This rod is the middle of the upper suspension link on a 1/10 buggy. The driver turns it to tilt the wheel, without taking the link off. The car has four: 120,000 a year.

Measured from the middle of the link:

- A nylon ball end at each side. Their faces stand 11.3 to 11.4 mm from the middle at the normal setting.
- Each has an M3 x 0.5 hole 9 mm deep, right-handed at one side and left-handed at the other.
- Adjustment: at least 2 mm shorter and 2 mm longer overall.
- Load: 40 N of compression on landing, over 57 mm between the balls.
- Grit and damp grass; turned with a small spanner.

Opposite threads do the adjusting: one turn moves both ends by 0.5 mm, so the link changes by 1 mm.

The rod is 38 mm long, so about 7.6 mm sits in each end at the normal setting. That leaves at least 1.3 mm at the bottom of each hole, enough to shorten the link by 2.6 mm. When it is 2 mm longer, over 6.5 mm of thread still holds at each end.

A hexagon in the middle, 5 mm across flats and 6 mm long, takes the spanner. About 8 mm of rod stays free on each side of it.

Strength is no worry. On the 2.4 mm thread core, a 57 mm strut of steel buckles at about 1,000 N. I use cold-heading steel C10C, with the hexagon upset and the threads rolled. That wastes almost no metal, and nickel plating keeps off rust.

The part in CadQuery (millimetres):

```python
"""Camber turnbuckle."""

import math
import cadquery as cq

LINK_AF = 5
LINK_HEX = 6
TURNBUCKLES = {"Camber": 38, "Track": 54, "Servo": 24}

length = TURNBUCKLES["Camber"]

hexagon = (
    cq.Workplane("XY")
    .workplane(offset=-LINK_HEX / 2)
    .polygon(6, LINK_AF / math.cos(math.pi / 6))
    .extrude(LINK_HEX)
)

link = (
    cq.Workplane("XY")
    .cylinder(length, 1.5)
    .faces("|Z")
    .edges()
    .chamfer(0.3)
    .union(hexagon)
)

result = link
```
